In a robot car built as a stack, four of these hold the battery deck above the computer. They also fix the computer down and carry up to 3 A between the decks.

- Below: the computer's board, 1.4 mm thick, with a 2.7 mm hole. Directly under it stands a metal post with an M2.5 thread 7 mm deep.
- Above: the battery board, 1.6 mm thick, with a 2.7 mm hole and an M2.5 x 6 screw from the top.
- Screw ends hang 4.6 mm below the battery board. Solder tails stand 1.6 mm up from the computer, the nearest 4.3 mm from the hole's axis.
- Pupils tighten it with a small spanner.
- 8,000 a year.

It must conduct, take threads at both ends and fit a spanner. Brass hexagon bar, turned, gives all three. At 4.5 mm across flats its corners reach 2.6 mm from the axis, well inside the nearest solder tail.

The body is 10 mm long. Screw ends and solder tails take up 4.6 + 1.6 = 6.2 mm of that, so 3.8 mm of air remains even where they face each other.

A 6 mm M2.5 stud passes through the computer's board and enters the post by 4.6 mm, short of the bottom of its 7 mm thread, so it clamps the board before it bottoms. The upper thread is 5.5 mm deep for the 4.4 mm of screw that reaches it. The stud's thread root has about 3 mm² of brass, so 3 A is only 1 A/mm². A 0.3 mm chamfer starts the stud in its thread.

The model, in build123d:

```python
"""Short pillar."""

from build123d import *

UP = (Align.CENTER, Align.CENTER, Align.MIN)
DOWN = (Align.CENTER, Align.CENTER, Align.MAX)
M25 = 2.5
PILLAR_AF = 4.5
SHORT_PILLAR = 10
SHORT_PILLAR_THREAD = 5.5
STUD = 6


def hexagon(flats, high):
    """A hexagon with turned ends."""
    with BuildPart(mode=Mode.PRIVATE) as bar:
        Cylinder(0.59 * flats, high, align=UP)
        chamfer(bar.edges().filter_by(GeomType.CIRCLE), 0.08 * flats)
        with BuildSketch():
            RegularPolygon(flats / 2, 6, major_radius=False)
        extrude(amount=high, mode=Mode.INTERSECT)
    return bar.part


with BuildPart() as part:
    add(hexagon(PILLAR_AF, SHORT_PILLAR))
    with Locations((0, 0, SHORT_PILLAR)):
        Cylinder(M25 / 2, SHORT_PILLAR_THREAD, align=DOWN, mode=Mode.SUBTRACT)
    Cylinder(M25 / 2, STUD, align=DOWN)
    chamfer(part.edges().group_by(Axis.Z)[0], 0.3)

result = part.part
```
